Two links tie a grapple's shells together so that they close in step: 200 links a year. Each joins a 40 mm trunnion on one shell to a 40 mm pin on the other, 366.6 mm apart.

Across the grapple, measured from its middle plane, the hydraulic barrel reaches 46.5 mm. The flanges of the pressed-in steel bushes end at 48.5, where the link's inner face sits. The trunnion ends at 69 and the frame's cheek is at 75. The bushes are 46 mm outside, with a grease groove at mid-length. In the link's plane, a fixed boss of 35 mm radius comes as close as 80 mm to the line between the pins. The edge of the frame's belly guard comes closer, to 29 mm, as the shells shut.

Worst pull is 79 kN at working pressure and 94 kN at the relief valve, when only one shell touches the work. Mud and grit are everywhere, so each bush is greased by gun.

At 94 kN the eyes govern. The width between barrel and trunnion end allows a plate 20 mm thick, with 0.5 mm of end play outside. Eyes of 36 mm radius leave 13 mm round each bush: 94,000/(2 × 13 × 20) = 181 MPa across the eye. The shank is 45 mm wide and sees 94,000/(45 × 20) = 104 MPa, and it clears the boss by more than 20 mm and the belly guard by 29 − 22.5 = 6.5 mm, so it can't grow much wider. Fillets of 40 mm radius blend shank into eyes, so there is no sharp corner where the pull spreads.

The material is 450 HB wear plate. It has ample strength, resists scraping rubble and isn't welded here. It is laser-cut, then both eyes are bored in one set-up so that they stay parallel and at the right distance.

An M8 × 1 nipple hole enters each eye at mid-thickness and meets the bush's groove. It sits 40 degrees off the link's line at the outer end, away from the eye's loaded sides.

CAD program (OpenSCAD, mm):

```openscad
// Link. x runs from the trunnion's eye to the pin's; z = 0 is a face of the plate, not the grapple's middle plane.

$fn = 180;
eps = 0.01;

function polar(radius, angle) = [radius * cos(angle), radius * sin(angle)];

M8X1 = [8, 1, 7];  // grease nipples, DIN 71412
LEAD_IN = 1;
PIVOT_X = 200;
PIVOT_Z = 358;
LEVER_PIN_AT = polar(115, 164);
LINK_PIN_AT = polar(118, -65);
NIPPLE_DEPTH = 8;
LINK_T = 20;
LINK_W = 45;
LINK_EYE_R = 36;
LINK_NIPPLE_ANGLE = 40;
LINK_BUSH_D = 46;
LINK_A = [-PIVOT_X - LEVER_PIN_AT[0], PIVOT_Z + LEVER_PIN_AT[1]];
LINK_B = [PIVOT_X + LINK_PIN_AT[0], PIVOT_Z + LINK_PIN_AT[1]];
LINK_L = norm(LINK_B - LINK_A);
LINK_FILLET_R = 40;

LINK_EYES = [[0, 180 - LINK_NIPPLE_ANGLE], [LINK_L, LINK_NIPPLE_ANGLE]];  // x, and the angle of its nipple
LINK_WALL = LINK_EYE_R - LINK_BUSH_D / 2;

// A hole down from z = 0, with its thread at the major diameter.
module drilled(d, depth, tap, tap_depth) {
    translate([0, 0, -depth]) cylinder(d = d, h = depth);
    translate([0, 0, -tap_depth]) cylinder(d = tap, h = tap_depth + eps);
}

module bore_with_lead_ins(d, length, edge = LEAD_IN) {
    rotate_extrude()
        polygon([
            [0, -eps],
            [d / 2 + edge + eps, -eps],
            [d / 2, edge],
            [d / 2, length - edge],
            [d / 2 + edge + eps, length + eps],
            [0, length + eps]
        ]);
}

module shape() {
    offset(r = -LINK_FILLET_R) offset(delta = LINK_FILLET_R) {
        translate([0, -LINK_W / 2]) square([LINK_L, LINK_W]);
        for (eye = LINK_EYES)
            translate([eye[0], 0]) circle(LINK_EYE_R);
    }
}

module link() {
    difference() {
        linear_extrude(LINK_T) shape();
        for (eye = LINK_EYES)
            translate([eye[0], 0, 0]) {
                bore_with_lead_ins(LINK_BUSH_D, LINK_T);
                translate([0, 0, LINK_T / 2])
                    rotate([0, 0, eye[1]])
                        translate([LINK_EYE_R, 0, 0])
                            rotate([0, 90, 0])
                                drilled(M8X1[2], LINK_WALL + 2, M8X1[0], NIPPLE_DEPTH);
            }
    }
}

link();
```
